Steel fittings are fastened to the thin band of a bag clamp, and the bag lies directly against the band's other face. This fastener makes the main joints. The clamp uses three, so 150,000 are needed a year.

- The fitting is 2 mm thick and the band 0.4 mm. Both have 4.2 mm holes.
- On the band's side, the fitting has a 120 degree countersink, 0.45 mm deep. The band is soft enough to be drawn into it.
- Nothing may stand out on the bag's side.
- On the fitting's side, the tightest place is a flat 8.2 mm wide between two upright ears.
- A joint of two fasteners carries up to 310 N along the band.
- The joint is never undone.

A solid rivet would need a heavy blow beside thin strip, so I choose a semi-tubular one. Its 4 mm shank has a 2.8 mm bore at the tail. Setting it flares the tail to about 5.8 mm, which draws the band into the countersink and ends flush with its face. The bag meets no bump, and the dimpled band is gripped all round the hole.

The head is 8 mm across, which just fits between the ears, and 1.2 mm high. It spreads the clamping force on the fitting.

Strength is no problem. Even if one rivet took the whole 310 N on its hollow section of 6.4 mm², the shear would be 48 MPa. C10C is chosen because it flares without splitting. Cold heading forms the head and the hollow tail at this volume, with a small radius under the head.

The part in FreeCAD (millimetres):

```python
"""Large rivet."""

import math

import FreeCAD as App
import Part
from FreeCAD import Vector

SHEET = 2
BAND_T = 0.4
LARGE_RIVET = (4, 8, 1.2)
LARGE_HOLE = 4.2
RIVET_BORE, RIVET_SINK, RIVET_ROLL, RIVET_RISE, RIVET_FILLET = 0.7, 0.25, 1.5, 0.18, 0.05  # times the shank's diameter
DIMPLE_H, DIMPLE_ANGLE = 0.45, 120  # the flared tails draw the band into countersinks and lie flush on the bag's side
DIMPLE_FLARE = DIMPLE_H * math.tan(math.radians(DIMPLE_ANGLE / 2))
GRIP = SHEET + BAND_T


def set_rivet(d, head_d, head_h, grip, hole=None):
    """A semi-tubular rivet as set: the head stands on z = 0; the tail is flared flush in the dimple of its hole, or else rolled over."""
    bore, roll, rise = RIVET_BORE * d / 2, RIVET_ROLL * d / 2, RIVET_RISE * d
    if hole:
        tail = [(d / 2, DIMPLE_H - grip), (hole / 2, DIMPLE_H - grip), (hole / 2 + DIMPLE_FLARE, -grip), (bore, -grip)]
    else:
        tail = [(d / 2, -grip), (roll, -grip), (roll, -grip - rise), (bore, -grip - rise)]

    # the domed head is level at its top
    half_angle = math.atan2(head_h * 2 / 3, head_d / 2)
    dome_r = head_d / 2 / math.sin(2 * half_angle)
    dome = Part.Arc(Vector(0, 0, head_h),
                    Vector(dome_r * math.sin(half_angle), 0, head_h - dome_r * (1 - math.cos(half_angle))),
                    Vector(head_d / 2, 0, head_h / 3))
    outline = [(head_d / 2, head_h / 3), (head_d / 2, 0), (d / 2, 0), *tail,
               (bore, RIVET_SINK * d - grip), (0, 1.6 * RIVET_SINK * d - grip), (0, head_h)]
    points = [Vector(x, 0, z) for x, z in outline]

    # radii of the rounded corners, all of them square, by their place in the outline
    radii = {2: RIVET_FILLET * d}
    if not hole:
        radii[5] = radii[6] = 0.8 * rise

    edges = [dome.toShape()]
    start = points[0]
    for i in range(1, len(points)):
        corner = points[i]
        if i in radii:
            to_start = (start - corner).normalize() * radii[i]
            to_end = (points[i + 1] - corner).normalize() * radii[i]
            middle = corner + (to_start + to_end) * (1 - math.sqrt(0.5))
            edges.append(Part.makeLine(start, corner + to_start))
            edges.append(Part.Arc(corner + to_start, middle, corner + to_end).toShape())
            start = corner + to_end
        else:
            edges.append(Part.makeLine(start, corner))
            start = corner

    half = Part.Face(Part.Wire(edges))
    return half.revolve(Vector(0, 0, 0), Vector(0, 0, 1), 360)


result = set_rivet(*LARGE_RIVET, GRIP, LARGE_HOLE)
Part.show(result)
```
